A thumb prosthesis swivels on a steel post at the wrist. This part holds the post; 300 a year, no two wrists alike.

Datum: the wrist's axis, x toward the hand.
- Skin at radius 18.5 mm, under 1.5 mm of foam.
- The post's axis passes x 2.8, radius 22.5, leaning back 42° in a plane 10° off x.
- A steel sleeve's foot sits 4.8 mm further out along that axis: 11.8 mm collar, toe reaching 9.5 mm, horn 7.7 mm.
- The thumb's yoke swivels on that sleeve, 30° each way. Its stop tooth reaches 8 mm from the axis and sweeps 82° between toe and horn, 0.4 mm above the underside of the sleeve's foot.
- The post enters from the skin side: 8.4 mm round; heel 10 mm wide, reaching 6 mm, its top 2.1 mm below the sleeve; toe 8.4 mm wide, reaching 5.2 mm, its top 8.5 mm below.
- Fabric strap 20 mm wide, centred at x −5, narrowed to 6 mm behind the post; its end is 2.5 mm thick.
- Loads: 10.4 N m tilt, 3.1 N m twist, 64 N strap drag.
- Sweat, washing.

The curve belongs to one wearer and the post leans through it, so I sinter it in PA12, tumbled and dyed, with no mould. The plate is 2.5 mm thick at radius 20 to 22.5 mm.

A plate that thin cannot hold 10.4 N m on a plain hole. A wedge-shaped boss rises round the post, and the two steel feet grip it from both sides: 2.1 mm of nylon lies over the heel and 8.5 mm over the toe. The pocket has only 0.1 mm of room on the diameter, for epoxy. Sintering scatters by 0.2 mm or more, so each post is tried dry, the pocket is eased where it binds, and the two are then pressed together wet. The square heel also stops the post turning.

The strap is sewn through 14 holes on both wings, so 64 N comes to 4.6 N a hole. On the lower wing it runs under a guide bar with 3 mm of height and 0.4 mm on each side, which passes its thick end. Two ribs 1.8 mm high run from the boss toward the wings.

The part in CadQuery (millimetres):

```python
"""Anchor plate."""

from math import acos, cos, degrees, hypot, radians, sin, tan
import cadquery as cq

SWIVEL = 30  # each way
FLANGE_T = 0.3
SMALL_CORNER_R = 1.05
SWIVEL_X, YOKE_MID = -21, 1.6
HEAD_R, HEAD_TOP, HEAD_UNDER = 8, 7.5, 3.5
POST_D = 7.4
SPACER_D = 8.4  # the post's step is its pilot in the nylon, and the sleeve stands on it, steel on steel
FOOT_HEEL = (-6, 10, 1.3)  # of the post's foot, whose sole lies flush in the anchor's underside: reach, width, corner radius; it keys the post
FOOT_TOE = (5.2, SPACER_D, 3.3)
FOOT_LEDGE, FOOT_TOE_LEDGE = 2.1, 8.5  # the tops of heel and toe are square to the post, this far under the sleeve
SWIVEL_END_PLAY = 0.15
COLLAR_R, COLLAR_T, TOE_L, TOE_W, TOE_R = 5.9, 1.3, 9.5, 7.5, 1.5  # the sleeve's foot; its toe stands on the anchor ahead of the post
HORN_R, HORN_TO = 7.7, 230  # and its horn behind the post
BED = 0.1  # round steel that is bonded into nylon
HUB_H = 4.6
RECESS_DEPTH = 0.4
STOP_ANGLE = 66
STOP_HALF = 11
WRIST_R, WRIST_SKEW, WRIST_TILT = 22.5, 7, 42  # the thumb stands off from the wrist, so the swivel leans back
WRIST_TURN = 10  # of the wrist's axis from the way the swivel leans, seen square to the plate
PLATE_X, PLATE_Y = 2.8, -7.6  # where the swivel's axis meets the plate: along the wrist, and in the yoke
PLATE_T = 2.5
PLATE_ROUND = 0.8
ANCHOR_OUTLINE = [(14.3, -6, 5), (11.5, 12, 5), (5.3, 18.5, 1.5), (7, 50, 4), (0, 58, 10), (-14, 56, 3), (-14, -14, 4),
                  (-19, -24, 2.5), (-7.5, -66, 8), (7.5, -56, 3), (10, -30, 20)]
BOSS_R, BOSS_TOE_X, BOSS_TOE_R = 7.5, 6.2, 5.2
BOSS_DEPTH, BOSS_ROOT_R, BOSS_ROOT_TOE_X, BOSS_ROOT_TOE_R = 14, 5.7, 2, 4.4  # it narrows toward the plate, and stands within the tongue
RIB_H, RIB_ROUND = 1.8, 0.6
UPPER_RIB = [(-2.2, 12, 0.8), (0.3, 12, 0.8), (3.3, 31, 0.9), (1, 31, 0.9)]
LOWER_RIB = [(-1, -12, 0.8), (1.5, -12, 0.8), (7.4, -45, 0.8), (5.4, -45, 0.8)]
SLOT_ROOM, TUNNEL_H = 0.4, 3  # beside the strap, and under the guide bar, which passes the strap's end with its tape
STITCH_ROWS = [(48, -11.3, 5), (40, -11.3, 4), (-31, -9.5, 2), (-40, -7, 3)]  # degrees, first x, holes: the strap is sewn to both wings
STITCH_D, STITCH_PITCH = 1.3, 3
GUIDE, GUIDE_T = [(7.5, -41, 1), (7, -51, 1), (-7, -61, 8), (-14.5, -30, 1), (-17.2, -28, 1), (-17.2, -19, 1), (-14, -21, 2), (-6.5, -49, 8)], 1.3  # bar over the strap on the lower wing
STRAP_X = -5
STRAP_W = 20
PRINT_FIT = 0.2


def polar(r, angle, centre=(0, 0)):
    return centre[0] + r * cos(radians(angle)), centre[1] + r * sin(radians(angle))


RECESS_FLOOR = HEAD_TOP - RECESS_DEPTH
HUB_END = HEAD_UNDER - HUB_H
COLLAR_TOP, SLEEVE_END = HUB_END - FLANGE_T - SWIVEL_END_PLAY / 2, RECESS_FLOOR + FLANGE_T + SWIVEL_END_PLAY / 2
COLLAR_SEAT = COLLAR_TOP - COLLAR_T
SLEEVE_L = SLEEVE_END - COLLAR_SEAT
NOTCH_FROM, NOTCH_TO = STOP_ANGLE - STOP_HALF - SWIVEL, STOP_ANGLE + STOP_HALF + SWIVEL
SWIVEL_IN_YOKE = cq.Location(cq.Plane((SWIVEL_X, 0, YOKE_MID), (1, 0, 0), (0, 1, 0)))
WRIST_IN_YOKE = (
    cq.Location((SWIVEL_X, PLATE_Y, YOKE_MID))
    * cq.Location((0, 0, 0), (0, 1, 0), -WRIST_SKEW)
    * cq.Location((0, 0, 0), (0, 0, 1), -WRIST_TILT)
    * cq.Location((0, 0, 0), (0, 1, 0), -WRIST_TURN)
    * cq.Location((-PLATE_X, -WRIST_R, 0))
)
SWIVEL_IN_WRIST = WRIST_IN_YOKE.inverse * SWIVEL_IN_YOKE
THROUGH, NEAR = 40, 1e-4  # longer than any piece is thick; for picking edges


def outline(corners, plane="XY"):
    """Straight lines through corners (x, y, radius), each rounded."""
    points = [cq.Vector(x, y, 0) for x, y, _ in corners]
    drawing = cq.Workplane(plane)
    for i, (_, _, r) in enumerate(corners):
        corner = points[i]
        back = (points[i - 1] - corner).normalized()
        ahead = (points[(i + 1) % len(points)] - corner).normalized()
        half = back.getAngle(ahead) / 2
        start, end = corner + back * (r / tan(half)), corner + ahead * (r / tan(half))
        drawing = drawing.lineTo(start.x, start.y) if i else drawing.moveTo(start.x, start.y)
        if r:
            middle = corner + (back + ahead).normalized() * (r / sin(half) - r)
            drawing = drawing.threePointArc((middle.x, middle.y), (end.x, end.y))
    return drawing.close()


def teardrop(workplane, r, toe_x, toe_r):
    """Two circles and their outer tangents."""
    toe, spread = (toe_x, 0), degrees(acos((r - toe_r) / toe_x))
    return (
        workplane.moveTo(*polar(r, spread))
        .lineTo(*polar(toe_r, spread, toe))
        .threePointArc((toe_x + toe_r, 0), polar(toe_r, -spread, toe))
        .lineTo(*polar(r, -spread))
        .threePointArc((-r, 0), polar(r, spread))
        .close()
    )


def sector(inner, outer, start, end):
    middle = (start + end) / 2
    return (
        cq.Workplane()
        .moveTo(*polar(inner, start))
        .lineTo(*polar(outer, start))
        .threePointArc(polar(outer, middle), polar(outer, end))
        .lineTo(*polar(inner, end))
        .threePointArc(polar(inner, middle), polar(inner, start))
        .close()
    )


def foot_plan(reach, width, corner, fit=0):
    """The heel or the toe, from the middle of the step."""
    root, half, end = (SPACER_D + fit) / 2, (width + fit) / 2, reach + (fit if reach > 0 else -fit)
    return outline([(0, root, 0), (0, -root, 0), (end, -half, corner), (end, half, corner)])


def post_foot(fit=0):
    """Foot and step from the sleeve's seat at z = 0 down, before the sole is cut; with a fit, their pocket."""
    foot = cq.Workplane().circle((SPACER_D + fit) / 2).extrude(-THROUGH / 2)
    for sizes, ledge in ((FOOT_HEEL, FOOT_LEDGE), (FOOT_TOE, FOOT_TOE_LEDGE)):
        foot = foot.union(foot_plan(*sizes, fit).extrude(ledge - THROUGH / 2).translate((0, 0, -ledge)))
    return foot


def sleeve_recess():
    """Room for collar, toe and horn, with the notch for the yoke's stop tooth."""
    toe_edge = TOE_L * tan(radians(NOTCH_FROM))
    toe = outline([(0, 0, 0), (0, toe_edge - TOE_W, 0), (TOE_L, toe_edge - TOE_W, TOE_R), (TOE_L, toe_edge, TOE_R)])
    foot = (
        cq.Workplane()
        .circle(COLLAR_R)
        .extrude(SLEEVE_L)
        .union(sector(POST_D / 2, HORN_R, NOTCH_TO, HORN_TO).extrude(SLEEVE_L))
        .union(toe.extrude(SLEEVE_L))
        .edges("|Z")
        .filter(lambda e: abs(hypot(e.Center().x, e.Center().y) - COLLAR_R) < NEAR)
        .fillet(SMALL_CORNER_R)
    )
    return foot.faces(">Z").wires().toPending().offset2D(PRINT_FIT).extrude(-SLEEVE_L, combine=False)


def on_wrist(corners, r):
    """An outline on the wrist, seen from outside the anchor: x and the height at radius r."""
    return outline([(x, r * sin(radians(angle)), radius) for x, angle, radius in corners], "XZ")


def curved_plate(corners, r, thickness):
    """That outline as a curved plate from radius r outward, its edges square to the skin."""
    skin = (
        cq.Workplane("YZ", origin=(-THROUGH, 0, 0))
        .moveTo(0, -r)
        .threePointArc((r, 0), (0, r))
        .close()
        .extrude(2 * THROUGH)
        .faces("%CYLINDER")
        .val()
    )
    patch = skin.intersect(on_wrist(corners, r).extrude(-THROUGH).val()).Faces()[0]
    return cq.Workplane(obj=patch.thicken(thickness if patch.normalAt().y > 0 else -thickness))


def edges_at(body, r):
    return body.edges().filter(
        lambda e: all(abs(hypot(p.y, p.z) - r) < 0.01 for p in (e.positionAt(t) for t in (0, 0.5, 1)))
    )


def rib(corners, height):
    """With rounded edges, rooted in the middle of the anchor plate."""
    raised = curved_plate(corners, WRIST_R - PLATE_T / 2, height + PLATE_T / 2)
    return edges_at(raised, WRIST_R + height).fillet(RIB_ROUND)


plate = edges_at(curved_plate(ANCHOR_OUTLINE, WRIST_R - PLATE_T, PLATE_T), WRIST_R).fillet(PLATE_ROUND)
for corners in (UPPER_RIB, LOWER_RIB):
    plate = plate.union(rib(corners, RIB_H))

# guide bar over the strap, and the holes for the stitches
strap_way = cq.Workplane("YZ", origin=(STRAP_X, 0, 0)).cylinder(STRAP_W + 2 * SLOT_ROOM, WRIST_R + TUNNEL_H)
plate = plate.union(rib(GUIDE, TUNNEL_H + GUIDE_T).cut(strap_way))
stitches = [
    cq.Location((0, 0, 0), (1, 0, 0), angle - 90) * cq.Location((x + k * STITCH_PITCH, 0, WRIST_R))
    for angle, x, count in STITCH_ROWS
    for k in range(count)
]
plate = plate.cut(cq.Workplane().pushPoints(stitches).cylinder(2 * TUNNEL_H, STITCH_D / 2, combine=False))

# wedge-shaped boss between the two steel feet; the strap's waist passes behind it
seat = SWIVEL_IN_WRIST * cq.Location((0, 0, COLLAR_SEAT))
post = seat * cq.Location((0, 0, 0), (0, 0, 1), -WRIST_SKEW)
boss_top = teardrop(cq.Workplane(), BOSS_R, BOSS_TOE_X, BOSS_TOE_R)
boss = (
    teardrop(boss_top.workplane(offset=-BOSS_DEPTH), BOSS_ROOT_R, BOSS_ROOT_TOE_X, BOSS_ROOT_TOE_R)
    .loft(ruled=True)
    .faces(">Z")
    .edges()
    .fillet(RIB_ROUND)
)
boss = cq.Workplane(obj=boss.val().moved(post)).cut(
    cq.Workplane("YZ").cylinder(THROUGH, WRIST_R - PLATE_T * 3 / 4)
)
plate = plate.union(boss)

# recess for the sleeve's foot, the way of the yoke's stop tooth, and the pocket for the post's foot
tooth_way = sector(POST_D / 2, HEAD_R + SLOT_ROOM, NOTCH_FROM, NOTCH_TO + STOP_HALF).extrude(SLEEVE_L)
plate = (
    plate.cut(sleeve_recess().val().moved(seat))
    .cut(tooth_way.val().moved(seat))
    .cut(post_foot(BED).val().moved(post))
)

result = plate
```
